- Holds the left end of an oven door's handle tube off the hot door. 2,000 a year.
- Datum: tube axis at the tube's left end (mm). The door's face is 69 behind it.
- Tube: 18 diameter, with a 2.3 pilot hole for a 2.9 tapping screw on its door side, 6.5 from the end. It must not rattle or turn.
- Door: two M4 threads, 9 inboard of the tube's end, 15 and 48 below the axis.
- A hood begins 12 above the axis and stands 20 proud of the door.
- Load: 75 N, half of 150 N on the handle, either down along the door or straight away from it.
- The door's face is hot; bare hands hold the tube and touch this part. Greasy, wiped daily.

Heat rules out a metal arm, which would lead it from the door to the hand. Phenolic insulates, stays hard when hot and can be moulded in this shape.

A 26 mm boss takes the tube in a socket 12 mm deep. The screw enters from behind the boss and pulls the tube against the socket's wall, which removes the play. A curved arm 7 mm thick leads down to a pad 48 mm high, below the hood's edge. With 75 N down at 69 mm, the upper door screw is pulled by about 120 N.

The mould parts at the outer edge, which is rounded 1.5 mm for the hand. Socket, boss, arm and pad all have 1° of draft in that direction. Pad back and screw holes lie across it, so a slide forms them.

The model, in FreeCAD:

```python
"""Left bracket.

The origin is on the door's face, level with the tube's axis, at the bracket's outer edge.
X runs inboard, Y into the door and Z up; the tube's left end is at (6, -69, 0).
"""

import math

import FreeCAD as App
import Part
from FreeCAD import Vector

WIDE_CLEAR = 5.5
BAR_D = 18
BAR_Y = -69
BOSS_D, BOSS_L, SOCKET, WEB_T, WEB_R, WEB_ROOT, BRACKET_EDGE = 26, 18, 12, 7, 70, -18, 1.5
BAR_SCREW_X, BAR_SCREW_SEAT, BAR_SCREW_SPOT, BAR_SCREW_HOLE = 12.5, 12, 6.5, 3.2  # behind the boss
PAD_W = 23
PAD_T = 5
PAD_BOTTOM = -56
PAD_TOP = -8
PAD_HOLES = [(15, -48), (15, -15)]

X, Y = Vector(1, 0, 0), Vector(0, 1, 0)

r, draft = BOSS_D / 2, 1
slope = math.tan(math.radians(draft))


def outer_edges(shape):
    """The edges of the face at the lowest X, shortest first."""
    face = min(shape.Faces, key=lambda f: f.CenterOfMass.x)
    return sorted(face.Edges, key=lambda e: e.Length)


def drafted_block(x, length, y_min, y_max, z_min, z_max):
    """A block that starts at x and narrows along X on all four sides."""
    inset = length * slope
    wedge = Part.makeWedge(
        z_min, x, y_min, y_min + inset, z_min + inset,
        z_max, x + length, y_max, y_max - inset, z_max - inset,
    )
    # the wedge narrows along its own Y: turn Y to X, Z to Y and X to Z
    return wedge.rotated(Vector(0, 0, 0), Vector(1, 1, 1), 240)


def web_cone(start, end, end_radius):
    """A cone along X whose rim at X = 0 passes below start and end, (y, z) points."""
    start, end = Vector(0, *start), Vector(0, *end)
    chord = end - start
    up = Vector(0, chord.z, -chord.y).normalize()
    centre = (start + end) * 0.5 + up * math.sqrt(WEB_R**2 - (chord.Length / 2) ** 2)
    return Part.makeCone(WEB_R, end_radius, WEB_T, centre, X)


boss = Part.makeCone(r, r - BOSS_L * slope, BOSS_L, Vector(0, BAR_Y, 0), X)
boss = boss.makeFillet(BRACKET_EDGE, outer_edges(boss))

# the curved arm
below = web_cone((-1, PAD_BOTTOM + 1), (BAR_Y - r + 1, -3), WEB_R - WEB_T * slope)
above = web_cone((-1, WEB_ROOT), (BAR_Y + r - 3, -3), WEB_R + WEB_T * slope)
arm = drafted_block(0, WEB_T, BAR_Y - 2 * r, -1, 2 * PAD_BOTTOM, -3).common(below).cut(above)
arm = arm.makeFillet(BRACKET_EDGE, outer_edges(arm)[-2:])

# the pad on the door
pad = drafted_block(BRACKET_EDGE, PAD_W - BRACKET_EDGE, -PAD_T, PAD_T, PAD_BOTTOM, PAD_TOP)

# the bar's socket
socket_r = BAR_D / 2 + 0.3
socket = Part.makeCone(
    socket_r, socket_r - SOCKET * slope, SOCKET, Vector(BOSS_L, BAR_Y, 0), -X
)

# a screw draws the bar tight in it
screw_seat = Vector(BAR_SCREW_X, BAR_Y + BAR_SCREW_SEAT, 0)
screw_spot = Part.makeCylinder(BAR_SCREW_SPOT / 2, 2, screw_seat, Y)
screw_hole = Part.makeCylinder(BAR_SCREW_HOLE / 2, 4, screw_seat, -Y)

behind_door = Part.makeBox(100, 20, 200, Vector(-50, 0, -100))
pad_holes = [
    Part.makeCylinder(WIDE_CLEAR / 2, PAD_T, Vector(x, 0, z), -Y) for x, z in PAD_HOLES
]

result = (
    arm.fuse(pad)
    .fuse(boss)
    .cut(socket)
    .cut(screw_spot)
    .cut(screw_hole)
    .cut(behind_door)
    .cut(pad_holes)
    .removeSplitter()
)
Part.show(result)
```
